Each hip of a posable toy robot turns on a 6.2 mm ball with a 4 mm stem leaving downward, and this piece is half of the ball's seat; two identical ones, front and back, face each other across the upright plane through the ball's centre. From that centre, the pocket in the metal torso extends 4.75 mm to each side and 5.25 mm up, with a round bottom of 2.7 mm radius and a flat floor 2.5 mm from the plane, while the stem swings 90° forward and 30° back and splays 3° inward and 9° outward. In front it swings out through an arch in the metal, 7 mm wide and rounded about the ball's centre. A 4.4 mm rubber pad, centred 1.1 mm above the ball's centre, must reach the ball through the back half and push it forward with 20 N; a pull on the leg can reach 90 N, and 800,000 pieces are needed a year.

The seat must hold the ball sideways yet stay open in the middle for stem and pad. So each half is two cheeks joined by a bridge over the ball. The cheeks stand 5.0 mm apart, which passes the 4.4 mm pad and leaves the stem 0.5 mm a side for splay. At 9° the stem's side lies (2 + 2.6 × sin 9°)/cos 9° = 2.44 mm from the middle at the cheeks' lower edge, 0.06 mm short of their faces. Cheeks 4.8 mm apart would be 0.04 mm in its way and stop it at about 8.3°.

Each cheek has a dish about 0.6 mm deep, cut by a 6.25 mm sphere. Under 90 N, each dish edge carries 45 N down and is wedged outward by 45 × 2.5/1.88 = 60 N. Plastic cheeks alone would spread, so they end 0.05 mm from the pocket's walls and the metal backs them.

Moulded acetal slides well and needs no finishing. Each half stops 0.1 mm short of the middle plane, which leaves a gap between them. A 1 mm dowel on one side and its hole on the other let one tool make both halves. Chamfers on the back lead the piece into its pocket.

The model, in build123d:

```python
"""Hip cup, as it lies in its tool: Y is the robot's up, and Z runs from the upright plane through the ball's centre to the pocket's floor."""

import math
from functools import cache
from build123d import *

DRAFT = 1
FIT, LEAD = 0.2, 0.3  # gap between the two halves; chamfer that leads the piece into its pocket
PLAY = 0.1
ARCH_W = 7
DOWEL = (1, 1.1)
HIP_BALL = 6.2
CUP_D, CUP_FACE, CUP_T, CUP_BACK, CUP_BRIDGE = 5.2, 2.5, 2.2, 2.5, 5.1  # two dished cheeks, clear of the stem at 9 degrees of splay, and the bridge over the ball
CUP_PIN, CUP_PLAY = (3.3, 3.85), 0.05  # the play at each end is small, for the zinc backs the cheeks against a pull on the leg


def post(at, d, z0, z1, draft=DRAFT):
    """A round boss or core pin: d across at its tip z0, and wider by the draft toward its root z1."""
    grow = abs(z1 - z0) * math.tan(math.radians(draft))
    return Solid.make_cone(d / 2, d / 2 + grow, abs(z1 - z0), Plane((*at, z0), z_dir=(0, 0, z1 - z0)))


def pad(x0, x1, y0, y1, z0, z1, draft=DRAFT):
    """A block or core with its corners at z0 as given, drawn in by the draft toward z1."""
    shrink = abs(z1 - z0) * math.tan(math.radians(draft))
    return Solid.make_loft([Wire.make_polygon([(x0 + s, y0 + s, z), (x1 - s, y0 + s, z), (x1 - s, y1 - s, z), (x0 + s, y1 - s, z)]) for s, z in ((0, z0), (shrink, z1))], ruled=True)


TURNING = {"X": Plane.ZX.rotated((180, 0, 0)), "Y": Plane.ZY.rotated((0, 180, 0)), "Z": Plane.XZ}


def turned(points, axis):
    """A solid of revolution from (radius, place along the axis) points, about X, Y or Z."""
    with BuildPart() as solid:
        with BuildSketch(TURNING[axis]):
            with BuildLine():
                Polyline(*points, close=True)
            make_face()
        revolve(axis={"X": Axis.X, "Y": Axis.Y, "Z": Axis.Z}[axis])
    return solid.part


def ball(at, d, pole=(0, 0, 1), seam=(1, 0, 0)):
    return Solid.make_sphere(d / 2, Plane(at, x_dir=seam, z_dir=pole))


def both_sides(solid):
    return [solid, solid.mirror(Plane.YZ)]


def dowel(at, seam=0):
    d, long = DOWEL
    return Pos(*at, seam) * turned([(0, 0.3), (d / 2, 0.3), (d / 2, 0.2 - long), (d / 2 - 0.2, -long), (0, -long)], "Z")


def dowel_hole(at, seam=0):
    return post(at, DOWEL[0] + PLAY, seam + DOWEL[1] + 0.3, -0.5)


def cup_bridge():
    """Over the ball, and out of sight behind the arch."""
    arch_r, low = ARCH_W / 2 + PLAY, 0.5  # its lower edge ends inside the cheeks
    with BuildPart() as bridge:
        with BuildSketch(Plane.YZ):
            with Locations((low, 0)):
                Rectangle(CUP_BRIDGE - low, CUP_BACK - PLAY, align=(Align.MIN, Align.MIN))
        extrude(amount=CUP_FACE + CUP_T + 1, both=True)
        add(post((0, 0), 2 * arch_r, -2, CUP_BACK + 1), mode=Mode.SUBTRACT)
    return bridge.part


@cache
def make_hip_cup():
    """One of the two halves round a hip ball; origin at the ball's centre. The pad presses the ball into the front one; the gap between the two lets each lie on its pocket's floor."""
    r, reach, (x, y) = CUP_D / 2, CUP_FACE + CUP_T, CUP_PIN
    with BuildPart() as cup:
        add(cup_bridge())
        add(both_sides(turned([(0, CUP_FACE), (r, CUP_FACE), (r, 9), (0, 9)], "X")))  # the cheeks
        with BuildPart(mode=Mode.INTERSECT) as block:
            add(pad(-reach, reach, -r - 1, CUP_BRIDGE - PLAY, FIT / 2, CUP_BACK, 0.5))
            chamfer(block.edges().group_by(Axis.Z)[-1], LEAD)
        add([ball((0, 0, 0), HIP_BALL + CUP_PLAY, (1, 0, 0), (0, 0, -1)), dowel_hole((-x, y), FIT / 2)], mode=Mode.SUBTRACT)
        add(dowel((x, y), FIT / 2))
    return cup.part


result = make_hip_cup()
```
